This is the removable side of a box that shields RF capacitors at 13.56 MHz. It must earth to the box all round and carry the fan that cools them. Datum is the middle of its lower edge, offsets positive toward the rear. The box's side is 305 mm wide and 618.5 mm high. Its floor is bare aluminium; its folded walls, with 20 mm lips behind the lid, are anodised. It offers M4 threads at ±141.5 mm, five a side from 45 mm up at 112.7 mm pitch; four along the top at 607.5 mm, evenly spread between ±141.5; and two at ±76.25 mm, 5 mm up. The 92 mm fan sits inside, centred at +40 and 545 mm, on M4 screws in an 82.5 mm square, with a guard outside. Its lead comes out at +78, 470 mm. A coded magnet, 10 mm wide, 18 high and 8 thick, is glued to the lid's inside, centred at +127, 23 mm; its switch on the box's floor lets the RF run only while the lid is on. The lid is taken off for service; 30 are made a year.

A flat sheet is enough, since the box backs it at every edge. I cut it from 2 mm 5052 aluminium, to the box's full outline with 4 mm corners, and it needs no folding.

Shielding depends on contact rather than thickness. The sheet is anodised, which insulates, so its rim is masked and stays bare where it meets the box. The box's 20 mm lips are anodised as well and must be masked too, or only the screws would earth the lid there. Sixteen screws press it down, nowhere more than 113 mm apart up the sides. Their holes are 4.5 mm, which lets hand-placed threads line up.

The fan blows through an 88 mm hole, as wide as its frame allows while still leaving a seat. Against a wavelength of 22 m that hole is tiny, but leakage is still to be measured. Beside the lead's 10 mm grommet hole there are three slots of 30 × 3 mm under the fan.

CAD program (OpenSCAD, mm):

```openscad
// Lower match lid.

$fn = 96;

SIDES = [-1, 1];
CLEAR_4 = 4.5;
SHEET = 2;
LIP = 20;
CASE_FLOOR = 10;
LOWER_CASE = [140, 305, 618.5, 5];
MATCH_FAN = 92;
MATCH_FAN_PITCH = 82.5;
MATCH_FAN_AT = [40, 545];
LID_VENT = [30, 3];  // under the lower match's fan
LID_VENTS = 3;
LID_VENT_PITCH = 6;
LID_VENT_Z = 470;
FAN_LEAD_AT = [78, 470];
FAN_GROMMET_D = 10;

function corners(w, l) = [for (i = SIDES, j = SIDES) [i * w / 2, j * l / 2]];

// (y, z) of the screws in a side.
function side_holes(case) =
    let (l = case[1], h = case[2], rows = case[3], edge = l / 2 - LIP / 2 - 1)
    [
        for (s = SIDES, k = [0 : rows - 1]) [s * edge, CASE_FLOOR + 35 + k * (h - 55) / rows],
        for (k = [-3, -1, 1, 3]) [k * edge / 3, h - LIP / 2 - 1],
        for (s = SIDES) [s * l / 4, CASE_FLOOR / 2]
    ];

module rounded_rectangle(w, l, r) {
    offset(r = r)
        square([w - 2 * r, l - 2 * r], center = true);
}

module slot(w, h) {
    hull()
        for (s = SIDES)
            translate([s * (w - h) / 2, 0])
                circle(d = h);
}

module drill(places, d) {
    for (place = places)
        translate(place)
            circle(d = d);
}

// Its x and y are the case's y and z.
module case_side(case) {
    difference() {
        translate([0, case[2] / 2])
            rounded_rectangle(case[1], case[2], 2 * SHEET);
        drill(side_holes(case), CLEAR_4);
    }
}

module fan_opening() {
    circle(d = MATCH_FAN - 4, $fn = 192);
    drill(corners(MATCH_FAN_PITCH, MATCH_FAN_PITCH), CLEAR_4);
}

module vent() {
    for (k = [0 : LID_VENTS - 1])
        translate([0, (k - (LID_VENTS - 1) / 2) * LID_VENT_PITCH])
            slot(LID_VENT[0], LID_VENT[1]);
}

linear_extrude(SHEET)
    difference() {
        case_side(LOWER_CASE);
        translate(MATCH_FAN_AT)
            fan_opening();
        drill([FAN_LEAD_AT], FAN_GROMMET_D);
        translate([MATCH_FAN_AT[0], LID_VENT_Z])
            vent();
    }
```
